- A hollow pivot on one side of a robot wrist. It carries the wrist in the fork, and a drive shaft runs through it.
- Datum: the wrist's side face, outward positive.
- Wrist: 24 mm bore through a 10 mm wall, with an O-ring at its mouth in a 27.7 mm recess; four M3 threads on a 34 mm circle at 45 degrees.
- Support bearing, 25 mm bore, at +8 to +15. Its inner ring must slide.
- Inside: two bearings, 8 x 16 x 5 mm, at -20 to -15 and +11 to +16; a 10 x 16 x 4 mm seal at +5 to +9; a snap ring outside the inner bearing. A gear turns from -24 inward.
- It goes in through a 45 mm hole in the fork; from +5 the room round it is 41 mm.
- Radial load 150 N, and 1.1 kN in a crash. Grease inside. 400 a year.

Inside and outside seats must share one axis, so this is a single turned piece with its bearing seats ground. The crash load gives only about 1,100 x 7.5 / 1,925 = 4 MPa at the root of the stub. I choose C45 because the support bearing's ring slides on the journal, and aluminium would wear there.

A 23.97 mm pilot centres it in the wrist. The 42 mm flange, 4 mm thick, closes the O-ring's recess and passes the 45 mm hole. Next comes a 28 mm shoulder that just clears the M3 heads and stops the bearing, then the 24.99 mm journal.

The bore is 16.01 mm right through to a 13.5 mm lip at the inner end, so both bearings and the seal go in from outside. A 1.1 mm groove holds the snap ring. The inner end stops at -22 mm, 2 mm from the gear.

CAD program (CadQuery, mm):

```python
"""Wrist trunnion. z points outward from the wrist centre, so the brief's datum, the wrist's side face, lies at z = 44."""

import cadquery as cq

PLAY = 0.03  # off a pilot that slips into a bored seat
SLIDING = 0.01
CLEAR = {3: 3.4, 4: 4.5, 5: 5.5, 6: 6.6, 10: 11, 12: 13.5}

B688 = (8, 16, 5, 10.6)
B6805 = (25, 37, 7, 28.8)
RETAINER = (13.5, 16.8, 1)
RETAINER_GROOVE = 1.1
MITRE_BACK = 20
SHIM = 4
FORK_WEB = 51
WRIST_HALF = 44
TRUNNION_PILOT, TRUNNION_FLANGE, TRUNNION_SCREWS = 24, 4, (34, 4, 45)
INNER_BEARING, OUTER_BEARING = MITRE_BACK + SHIM, 60  # nearest and farthest bearing face from the wrist centre


def rounds(d, z0, z1):
    """A round boss between two levels."""
    return cq.Workplane("XY", origin=(0, 0, z0)).circle(d / 2).extrude(z1 - z0)


BEARING_LIP = 13.5
BEARING_BORE = B688[1] + SLIDING
SUPPORT = FORK_WEB + 1
CROSS_RETAINER = INNER_BEARING + B688[2]

start = INNER_BEARING - 2
flange_top = WRIST_HALF + TRUNNION_FLANGE
edge = 0.3
hole = CLEAR[3]

pilot = rounds(TRUNNION_PILOT - PLAY, start, WRIST_HALF).faces("<Z").edges().chamfer(edge)
flange = rounds(42, WRIST_HALF, flange_top).faces("<Z or >Z").edges().chamfer(edge)
shoulder = rounds(28, flange_top, SUPPORT).faces(">Z").edges().chamfer(edge)
seat = rounds(B6805[0] - SLIDING, SUPPORT, OUTER_BEARING).faces(">Z").edges().chamfer(edge)

piece = pilot.union(flange).union(shoulder).union(seat)

# Bearing bore with its lip
piece = (
    piece.cut(rounds(BEARING_LIP, start, OUTER_BEARING))
    .cut(rounds(BEARING_BORE, INNER_BEARING, OUTER_BEARING))
)
piece = piece.edges(cq.selectors.RadiusNthSelector(0)).chamfer(edge)
piece = piece.faces(">Z").edges(cq.selectors.RadiusNthSelector(0)).chamfer(edge)

# Flange screws
circle, count, first = TRUNNION_SCREWS
screws = (
    cq.Workplane("XY", origin=(0, 0, WRIST_HALF))
    .polarArray(circle / 2, first, 360, count)
    .circle(hole / 2)
    .extrude(TRUNNION_FLANGE)
)
piece = piece.cut(screws)

# Retainer groove
piece = piece.cut(rounds(RETAINER[1], CROSS_RETAINER, CROSS_RETAINER + RETAINER_GROOVE))

result = piece
```
